- Turns the corner between a robot's elbow drive and its forearm tube.
- Datum: the elbow axis (z) crosses the forearm's axis (x).
- Elbow drive, from −z: spigot 106.9 across, its end face at z −54 and the drive's housing ending at z −65, with sixteen radial M3 threads at z −59.2 and a 4 mm dowel at z −60 toward +x. Inside the end face the drive goes on, 100 across to z −45.5, with a hub for the wires, 22 across, to z −39.5.
- Forearm tube, from +x: spigot 81.9 across, from a shoulder at x 72.5 to x 56.5, with sixteen radial M3 threads at x 67.7 and a 4 mm dowel at x 68.5 toward −z.
- Rubber bands, 9 wide, cover both screw rows; they are 119 and 94 across.
- A 5 mm wire bundle with plugs is led round the corner by hand.
- Peak load: 204 N m about z.
- Wiped daily, sometimes knocked.
- Yearly need: 1,500.

The wires have to be led round a right angle, so the inside stays one open room with a socket at each mouth. That room is wider than the 101 mm throat behind the elbow socket. It therefore needs a sand core, and I choose a gravity die casting in A356 with walls of 4 to 5 mm. Two places are thicker: the crown's edge with 8 mm, and both sides behind the forearm socket with 13 mm. They freeze last and can turn porous, so the foundry must feed or chill them.

The forearm side is the harder joint, because there the 204 N m arrive as bending on a small circle: 2 x 204 / (16 x 0.041) = 0.6 kN on each M3. Its socket is 17 deep for a long grip on the spigot. The elbow side sees the same moment mostly as twist, 0.24 kN a screw, and 10 mm is enough.

Both sockets are milled, with a slot for each dowel. The closed crown has a shallow dish, and the casting stays 4 mm thick under it.

The model, in build123d:

```python
"""Forearm knuckle."""

import math
from types import SimpleNamespace as Sizes
from build123d import *

SHOULDER_OFFSET = 194  # J1 to the upper arm's centre line; J1 to J6 are the robot's joints from base to tool, J3 the elbow
WRIST_OFFSET = 191  # J1 to J5, sideways
WRIST_PITCH = 125  # forearm to J5, and J4 to J6
FIT = 0.02  # a side, between a dowel and its slot
LEAD = 0.5  # lead-in chamfer
RUN_GAP = 1  # between a housing's mouth and the next link
CAST_WALL = 4
BOARD = 1.6
PIN = (4, 8)
CLEARANCE = {2.5: 2.9, 3: 3.4, 4: 4.5, 5: 5.5, 6: 6.6, 8: 9, 10: 11}
BAND = 1.5  # over its seat
BAND_PROUD = 0.5
SCREW_SINK = 0.2
DRAW = 0.1  # each thread lies so much nearer the mouth than its countersink, so the cones pull the shoulders tight
PIN_SLOT = 6.5
MEDIUM_SEAM = Sizes(r=59.5, spigot=53.5, seat=9, row=4.9, screw=(3, 12), count=16)
FOREARM_SEAM = Sizes(r=47, spigot=41, seat=9, row=4.9, screw=(3, 10), count=16)
LEDGE = 3  # shoulder at the bottom of a socket
DISH, BADGE = 2.5, 1  # on the drive's cap: depth of its dish, and the disc in it that hides the screws
TUBE_SEAT = 8
TUBE_STEP = 0.5
BEARING_WIDTH, BEARING_FLOAT, BEARING_LIP = 4, 0.5, 1.5  # the float takes up the stack's scatter
PLATE, READER, RING, AIR, SPACER = 4, 4, 5, 0.5, 15  # encoder stack; each ring lies on a shoulder and has a set screw
BRACKET_PILOT = 1.5
TRUNK = Sizes(name="Trunk", hole=12, bore=6.9, wire="AWG20 PTFE flex", clamps=(3, 3, 2), amps=30)
WRIST = Sizes(name="Wrist", hole=11, bore=5, wire="AWG22 PTFE flex", clamps=(2, 2, 1), amps=15)


def module(**sizes):
    """One size of joint, with the heights of its stack."""
    s = Sizes(**sizes)
    s.flange_top = RUN_GAP - s.mouth
    s.flange_face = -s.mouth - RUN_GAP - s.seam.seat - 1
    s.out_z = s.flange_top - s.sink
    s.race_z = s.out_z + s.gear.out_length
    s.gear_z = s.race_z + s.gear.length
    s.input_z = s.gear_z + s.gear.input_length
    s.seat_z = s.gear_z + s.carrier_flange
    s.stack_z = s.gear_z + s.motor.setback + s.motor.winding
    s.stack_top = s.stack_z + s.motor.stack
    s.floor_z = s.stack_top + s.motor.winding + 1.5
    s.back_z = s.floor_z + BEARING_WIDTH + BEARING_FLOAT + BEARING_LIP
    s.foot_z = s.back_z - BRACKET_PILOT
    s.plate_z = s.back_z + s.bracket.height
    s.reader_z = s.plate_z + PLATE
    s.board_z = s.reader_z + SPACER
    s.post_top = s.board_z + BOARD + s.post
    s.web_z = min(s.flange_face, s.out_z - s.gear.boss_length - 3.5)
    s.flange_floor = s.out_z - s.gear.boss_length - 0.5
    s.tube_z = min(s.web_z - 2, s.flange_floor - TUBE_SEAT)
    s.out_ring_z = s.reader_z + READER + AIR
    s.tube_top = s.out_ring_z + RING + 0.5
    s.dish_floor = s.crown - DISH - BADGE
    s.winding_room = s.motor.r - s.motor.rim + 1
    s.lead_r = s.winding_room - s.motor.lead_hole / 2 - 0.2
    s.hub_top = s.input_z + s.hub_screw[1] - 5 if s.gear.input_bolts else s.stack_top + 2
    s.flats_z = s.back_z + s.brake.length - 7
    s.ring_z = s.reader_z - AIR - RING
    s.ring_bore, s.out_ring_bore = s.journal - 1.5, s.tube_bearing[0] - TUBE_STEP
    s.out_depth = s.gear.out_clear + s.gear.out_thread
    s.out_head_z = s.out_z - s.out_grip
    s.brake_head_z = s.back_z + s.brake.screw[1] - s.brake.screw[0] - 2
    return s


MEDIUM = module(
    name="Medium", r=60.5, mouth=63, crown=89, rim=40.5, dish=33, seam=MEDIUM_SEAM, sink=11, out_grip=5,
    gear=Sizes(size=25, r=57.5, flange=10.5, race=55, length=26, bolts=51, screw=(4, 40), out=45, out_length=17.5, out_bolts=38.5,
               out_screw=(4, 25), out_places=16, out_clear=15.5, out_thread=6, boss=30, boss_length=6, bore=14.5, input=19, input_length=6, input_boss=0,
               input_bolts=16.75, rated=140, peak=204, grams=(1120, 760, 220)),
    motor=Sizes(r=42.5, stack=26, winding=5.5, gap=31.5, bore=25.5, rim=2.2, slots=18, poles=20, setback=2, lead_hole=8,
                torque=2.8, peak=4.1, rpm=3100, grams=(328, 196, 222)),
    brake=Sizes(r=32, length=15.5, bolts=28, screw=(3, 16), torque=2.5, ohms=290, grams=(260, 25)),
    carrier=45.5, carrier_flange=5, seat_flange=10, journal=12.5, bearing=16, shaft_bore=9.5, tube=8, tube_wall=2, tube_bearing=(7.5, 10.5),
    bracket=Sizes(bore=36, r=38.5, height=18, screws=39, heat_pad=True), lead_angle=143, buses=dict(tube=WRIST, window=TRUNK),
    ring=17, post=23, post_circle=28, board=46, window=(36, -8, 42), hub_screw=(3, 35), hub_holes=0)
MEDIUM.plugs = dict(tube_power=(-33, -3, 90), window_power=(19.5, -24, 180), motor=(-12.5, 27, -90), brake=(1, -38, 0), encoder=(-19, -30, 0),
                    tube_control=(-9, -15, 0), window_control=(13, 9, 0))
ELBOW_OFFSET = SHOULDER_OFFSET - (WRIST_OFFSET - WRIST_PITCH)  # upper arm to forearm, sideways
KNUCKLE = Sizes(mouth=ELBOW_OFFSET - MEDIUM.mouth - RUN_GAP, crown=60, branch=72.5, depth=17, spread=74,
                dish=((82, 37, 0.5), (64, 24, -4)),  # width, corner radius and height of its rim and floor
                rows=((60.5, -30), (61.5, 0), (62, 24), (61.3, 44), (56.3, 56), (45, 60)))  # radius, z
UP = (Align.CENTER, Align.CENTER, Align.MIN)
DOWN = (Align.CENTER, Align.CENTER, Align.MAX)


def polar(r, angle, z=0):
    return Vector(r * math.cos(math.radians(angle)), r * math.sin(math.radians(angle)), z)


def spaced(count, start=0):
    return [start + k * 360 / count for k in range(count)]


def broken(corners):
    """An outline from its corners; a third number chamfers that corner, or leaves it sharp for the caller to round if it is negative."""
    corners = [c for c, last in zip(corners, corners[-1:] + corners) if c[:2] != last[:2]]
    points = []
    for before, corner, after in zip(corners[-1:] + corners, corners, corners[1:] + corners[:1]):
        if len(corner) == 2 or corner[2] < 0:
            points.append(corner[:2])
            continue
        for other in (before, after):
            share = corner[2] / math.dist(corner[:2], other[:2])
            points.append(tuple(c + (o - c) * share for c, o in zip(corner[:2], other[:2])))
    return points


def half_section(corners, plane=Plane.XZ):
    """The sketch of a round piece, from (radius, z) corners."""
    with BuildSketch(plane) as sketch:
        with BuildLine():
            Polyline(*broken(corners), close=True)
        make_face()
        for r, z, size in (c for c in corners if len(c) > 2 and c[2] < 0):
            fillet(sketch.vertices().sort_by_distance((r, z, 0))[0], -size)
    return sketch.sketch


def radial(r, angle, z):
    """A place on a round wall, its z pointing outward."""
    return Rot(0, 0, angle) * Pos(r, 0, z) * Rot(0, 90, 0)


def seam_screws(seam, draw=DRAW):
    """The heads of a seam's screws, or without draw their countersinks; the socket ends at z = 0 and opens toward +z."""
    return [radial(seam.r - BAND - SCREW_SINK + draw, a, draw - seam.row) for a in spaced(seam.count, 180 / seam.count)]


def countersunk_hole(d, depth):
    """Clearance hole and seat for ISO 10642, the head's top at z = 0."""
    head, hole = 1.12 * d, CLEARANCE[d] / 2
    with BuildPart() as tool:
        revolve(half_section([(0, -depth), (hole, -depth), (hole, hole - head), (head + SCREW_SINK + 0.05, SCREW_SINK + 0.05), (0, SCREW_SINK + 0.05)]))
    return tool.part


def socket_holes(seam, place):
    hole = countersunk_hole(seam.screw[0], seam.r - seam.spigot)
    with BuildPart() as slot, Locations((seam.spigot - 1, 0, 0)):
        Box(seam.r - seam.spigot, PIN[0] + 2 * FIT, PIN_SLOT, align=(Align.MIN, Align.CENTER, Align.MAX))
    return [place * slot.part, *(place * head * hole for head in seam_screws(seam, 0))]


def tee(side, low, high, spread, neck, reach):
    """A barrel, revolved from the edge `side`, that flows into a round neck at x = reach.
    The blend leaves the barrel between the shares low and high of the edge, and `spread` degrees to each side."""
    rails = []
    for turn in spaced(48):
        across, along = math.sin(math.radians(turn)), math.cos(math.radians(turn))
        share = (low + high) / 2 + (high - low) / 2 * along
        on, way = side @ share, side % share
        start, normal = polar(on.X, spread * across, on.Z), polar(way.Z, spread * across, -way.X)
        end = Vector(reach, neck * across, neck * along)
        knee = end - Vector(min((end - start).dot(normal) / normal.X, 0.95 * (reach - start.X) + (end - start).dot(normal)), 0, 0)
        rails.append([start * (1 - t) ** 2 + knee * 2 * t * (1 - t) + end * t ** 2 for t in (k / 12 for k in range(13))])
    hoops = [Wire([Edge.make_spline(list(points), periodic=True, parameters=list(range(49)))]) for points in zip(*rails)]
    barrel = Face.revolve(side, 360, Axis.Z).rotate(Axis.Z, 180)
    lids = [Face(Wire([edge])) for edge in barrel.edges().filter_by(GeomType.CIRCLE)]
    barrel = max(barrel.split_by_perimeter(hoops[0], Keep.BOTH), key=lambda face: len(face.edges()))
    return Solid(Shell([*barrel.faces(), *lids, *Shell.make_loft(hoops).faces(), Face(hoops[-1])])).fix()


def branch_end(length):
    return Pos(length, 0, 0) * Rot(0, 90, 0)


def socket_bore(seam, depth):
    return half_section([(0, 0.2), (seam.spigot + LEAD + 0.2, 0.2), (seam.spigot, -LEAD), (seam.spigot, -depth), (0, -depth)])


def knuckle_side():
    rows = [(MEDIUM_SEAM.r - BAND_PROUD, MEDIUM_SEAM.seat - KNUCKLE.mouth), *KNUCKLE.rows]
    return Edge.make_spline([Vector(r, 0, z) for r, z in rows], tangents=[(0.08, 0, 1), (-1, 0, 0.05)])


def knuckle_skin():
    return tee(knuckle_side(), 0.012, 0.86, KNUCKLE.spread, FOREARM_SEAM.r - BAND_PROUD, KNUCKLE.branch - FOREARM_SEAM.seat)


KNUCKLE_SOCKETS = ((MEDIUM_SEAM, Pos(0, 0, -KNUCKLE.mouth) * Rot(180, 0, 0), MEDIUM_SEAM.seat + 1), (FOREARM_SEAM, branch_end(KNUCKLE.branch), KNUCKLE.depth))


def knuckle_room():
    k, throat = KNUCKLE, MEDIUM_SEAM.spigot - LEDGE
    ledge, ceiling = MEDIUM_SEAM.seat + 1 + CAST_WALL - k.mouth, k.crown + k.dish[1][2] - CAST_WALL
    with BuildPart() as room:
        revolve(half_section([(0, -k.mouth - 5), (throat, -k.mouth - 5), (throat, ledge), (k.rows[0][0] - CAST_WALL - 1, ledge, -2),
                              (k.rows[2][0] - CAST_WALL, ceiling, -15), (0, ceiling)], Plane.XZ.rotated((0, 0, 180))))
        with Locations(branch_end(0)):
            Cylinder(FOREARM_SEAM.spigot - LEDGE, k.branch + 5, align=UP)
    return room.part


def knuckle_dish():
    with BuildPart() as dish:
        for width, corner, height in KNUCKLE.dish:
            with BuildSketch(Plane.XY.offset(KNUCKLE.crown + height)):
                RectangleRounded(width, width, corner)
        loft()
    return dish.part


MEDIUM.leads = Sizes(phase="AWG14 PTFE", pitch=2.5, amps=17,
                     free=dict(motor=65, brake=70, encoder=55, tube_power=43, window_power=42, tube_control=40, window_control=40))

with BuildPart() as knuckle:
    add(knuckle_skin())
    add(knuckle_dish(), mode=Mode.SUBTRACT)
    for seam, end, depth in KNUCKLE_SOCKETS:
        with Locations(end):
            Cylinder(seam.r - BAND, seam.seat, align=DOWN)
        revolve(end * socket_bore(seam, depth), end.z_axis, mode=Mode.SUBTRACT)
        add(socket_holes(seam, end), mode=Mode.SUBTRACT)
    add(knuckle_room(), mode=Mode.SUBTRACT)

result = knuckle.part
```
